An electrical cabinet of up to 100 kg hangs in the end of a flat transfer cart, under the deck. It is lifted in from below and held at its two sides. Design the piece that carries one side.

Measure from the deck's underside and from the inner face of the end plate. The end plate is 10 thick and has a cut-out 804 wide for the cabinet, which is itself 800 wide. Each cabinet side has four M6 threads, 56 and 126 behind the plate and 233 and 393 below the deck. A 1.6 mm washer goes between cabinet and hanger at each. There is 50 mm of free room outward of the cabinet.

The frame around it is welded, so expect its places to be out by half a millimetre or so. Allow three times the weight for bumps. 240 a year, the same for left and right.

Three times half the cabinet's weight is only 1.5 kN, so stiffness and fit decide, not strength. I use a flat plate of 6 mm S235, laser cut, 150 x 425, welded to the deck along its top and to the end plate along its front edge. Held on two edges, it can't swing sideways as a loose strap would.

It reaches 32 mm below the lower screws and 24 mm behind the rear ones. Even across two holes it sees under 2 MPa.

The holes are 7.6 mm for M6, which gives 0.8 mm of play each way to take up the frame's welding error. The top front corner is cut off by 25 mm to clear the weld between deck and end plate. With no bends, the same plate serves either side.

CAD program (CadQuery, mm):

```python
"""Cabinet hanger."""

import cadquery as cq

HEIGHT = 600
PLATE = 10
UNDER = HEIGHT - PLATE
SNIPE = 25
CABINET_Z = 277
RECESS = 1
HANGER_T, HANGER_L, HANGER_Z, HANGER_DEPTHS, HANGER_RISE = 6, 150, 165, (65, 135), 80
CLEAR = {3: 3.4, 4: 4.5, 5: 5.5, 6: 6.6, 8: 9, 10: 11, 12: 13.5, 16: 17.5, 20: 22}
SIDES = (-1, 1)

HANGER_HOLES = [(RECESS + depth - PLATE, CABINET_Z + s * HANGER_RISE - UNDER) for depth in HANGER_DEPTHS for s in SIDES]


def make_cabinet_hanger():
    return (
        cq.Workplane("XY", origin=(0, HANGER_Z - UNDER, 0))
        .box(HANGER_L, UNDER - HANGER_Z, HANGER_T, centered=False)
        .edges("|Z and <X and >Y")
        .chamfer(SNIPE)
        .faces(">Z")
        .workplane(origin=(0, 0, 0))
        .pushPoints(HANGER_HOLES)
        .hole(CLEAR[6] + 1)
    )


result = make_cabinet_hanger()
```
